A 2 kg battery, 290 × 58 × 56 mm, rides along each side, upper and lower, of a multicopter's arm. Design what it sits on; 160 a year, the lower ones hanging upside down. Measure x from the motor axis toward the body and y from the arm's centreline. Two bulkheads, at x = 125 and 385, offer a flat top with M4 threads or bolts at y = ±36. The battery's middle is at x = 255, on 2 mm of foam, and two 20 mm straps hold it. Its power sockets start 16.5 mm above its base. Above the arm only, a 4 mm dowel rises from it at x = 140. A battery switch with two M3 threads, 30 mm apart, stands at x = 195, y = 40. Leads must pass down to a controller on the +y side. The pod's walls are at y = ±58.8. Landings reach 10 g.

At 10 g the battery pushes with about 200 N, which two straps and a thin plate can hold. I use 1.5 mm 5052, laser-cut, with a stop bent up at each end.

The stops keep the battery from sliding along the arm. They are 40 mm wide and rise 9.5 mm above the tray, so they catch 7.5 mm of the battery over its foam and stay well below the power sockets. About 2 mm of play at each end lets it drop in.

The plate is 100 mm wide, which leaves 8.8 mm to each pod wall. An 86 mm notch in the +y edge lets the leads down to the controller. The straps pass through slots close beside the battery, so they pull straight down, which matters most on the hanging trays.

A 4.3 mm hole drops over the dowel and places the upper tray along the arm; the lower one is lined up by the bolts between the bulkheads. Two windows under the battery save weight.

The part in FreeCAD (millimetres):

```python
"""Battery tray. x runs outward from the motor axis, so the brief's distances toward the body are negative here; z = 0 is the face on the bulkheads."""

import FreeCAD as App
import Part
from FreeCAD import Vector

CLEAR = {3: 3.4, 4: 4.5}  # ISO 273 medium holes
POD_DOWEL_X = -140
TRAY_DOWEL_HOLE = 4.3
POD_SADDLE_X = (-125, -385)
POD_BOLT_Y = 36
PACK_L = 290
PACK_W = 58
PACK_X = -255
TRAY_T, TRAY_W, TRAY_STOP_W, TRAY_STOP_H = 1.5, 100, 40, 11
TRAY_WINDOWS, TRAY_WINDOW = (-217, -295), (66, 40)
TRAY_NOTCH_X, TRAY_NOTCH_L, TRAY_NOTCH_Y = -283, 86, 31
STRAP_X, STRAP_W, STRAP_T = (-160, -352), 20, 1.5
CUTOFF_AT = (-195, 40)
CUTOFF_SCREWS = 30


def round_corners(plate, radius):
    """The plate with all its upright edges rounded."""
    return plate.makeFillet(radius, [e for e in plate.Edges if e.BoundBox.ZLength > TRAY_T / 2])


def slot(x, y, separation, width):
    """A slot cutter along x, centred on (x, y), through the sheet."""
    h, r = separation / 2, width / 2
    wire = Part.Wire([
        Part.LineSegment(Vector(x - h, y - r, 0), Vector(x + h, y - r, 0)).toShape(),
        Part.Arc(Vector(x + h, y - r, 0), Vector(x + h + r, y, 0), Vector(x + h, y + r, 0)).toShape(),
        Part.LineSegment(Vector(x + h, y + r, 0), Vector(x - h, y + r, 0)).toShape(),
        Part.Arc(Vector(x - h, y + r, 0), Vector(x - h - r, y, 0), Vector(x - h, y - r, 0)).toShape(),
    ])
    return Part.Face(wire).extrude(Vector(0, 0, TRAY_T))


def hole(x, y, diameter):
    """A drill through the sheet at (x, y)."""
    return Part.makeCylinder(diameter / 2, TRAY_T + 2, Vector(x, y, -1))


plate = Part.makeBox(PACK_L - 2, TRAY_W, TRAY_T, Vector(PACK_X - (PACK_L - 2) / 2, -TRAY_W / 2, 0))
notch = Part.makeBox(TRAY_NOTCH_L, TRAY_W, TRAY_T + 2, Vector(TRAY_NOTCH_X - TRAY_NOTCH_L / 2, TRAY_NOTCH_Y, -1))
plate = round_corners(plate.cut(notch), 4)  # the pack's leads drop to the controller

# The bent strip with the end stops
stop, middle = PACK_L / 2 + 2 * TRAY_T, TRAY_T / 2
outer, inner = stop + middle, stop - middle
section = [
    (-outer, TRAY_STOP_H), (-outer, 0), (outer, 0), (outer, TRAY_STOP_H),
    (inner, TRAY_STOP_H), (inner, TRAY_T), (-inner, TRAY_T), (-inner, TRAY_STOP_H),
]
points = [Vector(PACK_X + x, -TRAY_STOP_W / 2, z) for x, z in section]
stops = Part.Face(Part.makePolygon(points + points[:1])).extrude(Vector(0, TRAY_STOP_W, 0))
for z, radius in ((TRAY_T, TRAY_T), (0, 2 * TRAY_T)):
    bends = [e for e in stops.Edges
             if abs(e.CenterOfMass.y) < 0.01 and abs(e.CenterOfMass.z - z) < 0.01]
    stops = stops.makeFillet(radius, bends)

tray = plate.fuse(stops).removeSplitter()

cutters = []
for x in TRAY_WINDOWS:
    corner = Vector(x - TRAY_WINDOW[0] / 2, -TRAY_WINDOW[1] / 2, 0)
    cutters.append(round_corners(Part.makeBox(*TRAY_WINDOW, TRAY_T, corner), 8))
for x in STRAP_X:
    for side in (-1, 1):
        cutters.append(slot(x, side * (PACK_W / 2 + STRAP_T), STRAP_W, 2 * STRAP_T))
for x in POD_SADDLE_X:
    for y in (-POD_BOLT_Y, POD_BOLT_Y):
        cutters.append(hole(x, y, CLEAR[4]))
cutters.append(hole(POD_DOWEL_X, 0, TRAY_DOWEL_HOLE))
for side in (-1, 1):
    cutters.append(hole(CUTOFF_AT[0] + side * CUTOFF_SCREWS / 2, CUTOFF_AT[1], CLEAR[3]))

result = tray.cut(cutters).removeSplitter()
Part.show(result)
```
